Make the yellow outer skin of a bee-shaped toy car, with four feet, raised wings, two black stripes across the back and a black face, where the black may not be paint. It goes over a black dome of 21.1 mm radius at the base, whose top is 27.2 above the floor and carries a central 3.5 mm peg; the dome offers two blind holes, 2.0 across, at x = ±9.5, y = 2 from the centre with floors at 22.4, and two belts along its flanks, 21.3 in radius, from 5.8 to 9.8 high. A child's hand presses on it with 20 N, the whole toy must stay within 55 × 55 mm in plan, and 200,000 are needed a year.

Since the black may not be paint, the stripes are windows and the face is an open arch, through which the dome shows. The skin is injection moulded in yellow ABS, 1.1 thick. The windows' edges are drafted along the mould's opening, so cavity and core shut off against each other there. The arch is a flat cut that leans 3 degrees for the same reason.

Two rows of windows would nearly cut the back apart, so the wings run across them as bridges. They stand 0.25 proud, which gives a clear edge for decoration.

Under each wing a 1.88 stud enters the dome's hole and rests on its floor. If both carried the full 20 N on their chamfered ends, each would see 10 N on 1.29 mm², about 8 MPa. Cement holds the studs and the skirt, against the belts. The four feet are hollow blisters, flat underneath, and bring the width to 48.5.

CAD program (build123d, mm):

```python
"""Shell."""

from functools import cache
from math import cos, radians, sin, tan
from build123d import *

DRAFT = 1
SLOPE = tan(radians(DRAFT))
WALL = 1.0
LEAD_IN = 0.3
CEMENT_GAP = 0.06
ON_FLOOR = (Align.CENTER, Align.CENTER, Align.MIN)
SHELL_R, SHELL_H, SHELL_BASE, FULLNESS = 22.5, 25.4, 3.2, 2.3
SHELL_WALL = 1.1
RIM_Z, HEM_Z = 5.8, 5.6  # lower edges of the black dome and of the shell
ARCH_Y, ARCH_LEAN, ARCH_ROUND = -12.5, 3, 0.6
STRIPES = [(-2.4, 3.5), (6.5, 10.8)]  # front and rear edge of each row of windows, on the centre line
STRIPE_BOW, STRIPE_REACH = 1.2, 23
SILL_Z, WINDOW_ROUND = 16, 0.35
WING_RISE = 0.25
WING = [(3.3, -3.4), (3.8, -5.8), (5.4, -6.7), (8.5, -5.6), (12, -3.1), (14.8, 0), (16.5, 3.6), (16.5, 7),
        (14.7, 9.9), (12, 11.3), (9.3, 10.9), (7.1, 8.6), (5.2, 4.6), (3.9, 0.4)]
FOOT_R, FOOT_LENGTH, FOOT_SINK = 4.9, 11.2, 0.3
FRONT_FOOT, REAR_FOOT = (20, -21.5), (20.4, 18.5)  # radius and bearing of the centre
FOOT_WALL, FOOT_BLEND, RIM_ROUND = 1.3, 0.6, 0.4
DIMPLE_R, DIMPLE_LENGTH, DIMPLE_DEPTH = 1.5, 6, 0.35
DIMPLE_RISE, DIMPLE_SHIFT, DIMPLE_SLANT = 38, 0.2, 18
STUD_D, STUD_X, STUD_Y, STUD_END_Z, STUD_ROOT_R = 2, 9.5, 2, 22.4, 0.25  # two studs place it on the dome
PEG_TIP_Z = 32.2
ARCH = Plane(origin=(0, ARCH_Y, HEM_Z), z_dir=(0, cos(radians(ARCH_LEAN)), -sin(radians(ARCH_LEAN))))
STUDS = [(side * STUD_X, STUD_Y) for side in (-1, 1)]


def dome_solid(inset, bottom):
    """The shell's outer form, made smaller all round by inset, from z = bottom up."""
    points = []
    for angle in (1, 6, 12, 20, 30, 40, 50, 60, 70, 80):
        c, s = cos(radians(angle)) ** (2 / FULLNESS), sin(radians(angle)) ** (2 / FULLNESS)
        normal = Vector(c ** (FULLNESS - 1) / SHELL_R, s ** (FULLNESS - 1) / SHELL_H).normalized()
        points.append(Vector(SHELL_R * c, SHELL_BASE + SHELL_H * s) - normal * inset)
    apex = Vector(0, SHELL_BASE + SHELL_H - inset)
    with BuildPart() as dome:
        with BuildSketch(Plane.YZ) as half:
            with BuildLine():
                Spline(*points, apex, tangents=[(-SLOPE, 1), (-1, 0)])
                Polyline(apex, (0, points[0].Y), points[0])
            make_face()
            split(bisect_by=Plane.XZ.offset(-bottom), keep=Keep.BOTTOM)
        revolve(half.sketch, Axis.Z)
    return dome.part


def blister(radius, length):
    """A spindle-shaped ellipsoid along y."""
    with BuildPart() as body:
        with BuildSketch(Plane.YZ):
            with BuildLine():
                half = EllipticalCenterArc((0, 0), length / 2, radius, start_angle=180, arc_size=180)
                Line(half @ 0, half @ 1)
            make_face()
        revolve(axis=Axis.Y)
    return body.part


def foot_places(*feet):
    return [Rot(0, 0, bearing) * Pos(radius, 0, HEM_Z - FOOT_SINK) for radius, turn in feet for bearing in (turn, 180 - turn)]


def stud_rims(part):
    """The edges in which the studs, or their holes, meet the vault."""
    vault = part.faces().filter_by(GeomType.REVOLUTION).sort_by(SortBy.AREA)[-1]
    return [e for e in vault.edges() if any((e @ 0.5 - Vector(x, y, (e @ 0.5).Z)).length < STUD_D for x, y in STUDS)]


def wing_pad(side):
    """One wing, as a solid column up to its raised face."""
    with BuildPart() as pad:
        for z, grow in ((SILL_Z - 1, 1.03), (PEG_TIP_Z, 0.98)):
            with BuildSketch(Plane.XY.offset(z)):
                with BuildLine():
                    Spline(*[(side * (STUD_X + (x - STUD_X) * grow), STUD_Y + (y - STUD_Y) * grow) for x, y in WING], periodic=True)
                make_face()
        loft()
        add(dome_solid(-WING_RISE, RIM_Z), mode=Mode.INTERSECT)
    return pad.part


@cache
def shell_body():
    """The outside of the shell, before it is hollowed."""
    with BuildPart() as body:
        add(dome_solid(0, HEM_Z - WALL).rotate(Axis.Z, 180))
        # The two stripes are open, so that the black dome shows
        for front, rear in STRIPES:
            with BuildSketch(Plane.XY.offset(SILL_Z)):
                with BuildLine():
                    fore = ThreePointArc((-STRIPE_REACH, front - STRIPE_BOW), (0, front), (STRIPE_REACH, front - STRIPE_BOW))
                    aft = ThreePointArc((-STRIPE_REACH, rear - STRIPE_BOW), (0, rear), (STRIPE_REACH, rear - STRIPE_BOW))
                    Line(fore @ 0, aft @ 0)
                    Line(fore @ 1, aft @ 1)
                make_face()
            extrude(amount=PEG_TIP_Z - SILL_Z, dir=(0, 0, 1), taper=-DRAFT, mode=Mode.SUBTRACT)
        fillet([e for e in body.edges() if e.bounding_box().min.Z > SILL_Z - 1 and e.bounding_box().size.Z > 5 and e.bounding_box().size.X > 5], WINDOW_ROUND)
        # Four feet, flat underneath
        with Locations(*foot_places(FRONT_FOOT, REAR_FOOT)):
            add(blister(FOOT_R, FOOT_LENGTH))
        split(bisect_by=Plane.XY.offset(HEM_Z))
        skin = body.faces().filter_by(GeomType.REVOLUTION).sort_by(SortBy.AREA)[-1]
        fillet([e for e in skin.edges() if HEM_Z + 1 < e.bounding_box().max.Z < SILL_Z - 1], FOOT_BLEND)
        # The arch round the face
        split(bisect_by=ARCH)
        fillet([e for e in body.faces().filter_by(ARCH)[0].edges() if e.geom_type != GeomType.LINE], ARCH_ROUND)
        fillet([e for e in body.faces().sort_by(Axis.Z)[0].edges() if e.geom_type != GeomType.LINE], RIM_ROUND)
        for place, side in zip(foot_places(FRONT_FOOT), (1, -1)):
            with Locations(place * Pos(0, side * DIMPLE_SHIFT, 0) * Rot(0, -DIMPLE_RISE, 0) * Pos(FOOT_R + DIMPLE_R - DIMPLE_DEPTH, 0, 0) * Rot(90 + side * DIMPLE_SLANT, 0, 0) * Rot(0, -90, 0)):
                add(blister(DIMPLE_R, DIMPLE_LENGTH), mode=Mode.SUBTRACT)
        add([wing_pad(1), wing_pad(-1)])
    return body.part


@cache
def shell_room():
    """The hollow of the shell and of its feet, less the two studs that place it on the dome."""
    with BuildPart() as room:
        add(dome_solid(SHELL_WALL, HEM_Z - WALL).rotate(Axis.Z, 180))
        with Locations(*foot_places(FRONT_FOOT, REAR_FOOT)):
            add(blister(FOOT_R - FOOT_WALL, FOOT_LENGTH - 2 * FOOT_WALL))
        split(bisect_by=Plane.XY.offset(HEM_Z - FOOT_SINK / 2))
        with BuildPart(mode=Mode.SUBTRACT) as studs:
            with Locations(*[(x, y, STUD_END_Z) for x, y in STUDS]):
                Cylinder(STUD_D / 2 - CEMENT_GAP, PEG_TIP_Z - STUD_END_Z, align=ON_FLOOR)
            chamfer(studs.edges().group_by(Axis.Z)[0], LEAD_IN)
        fillet(stud_rims(room), STUD_ROOT_R)
    return room.part


with BuildPart() as shell:
    add(shell_body())
    add(shell_room(), mode=Mode.SUBTRACT)

result = shell.part
```
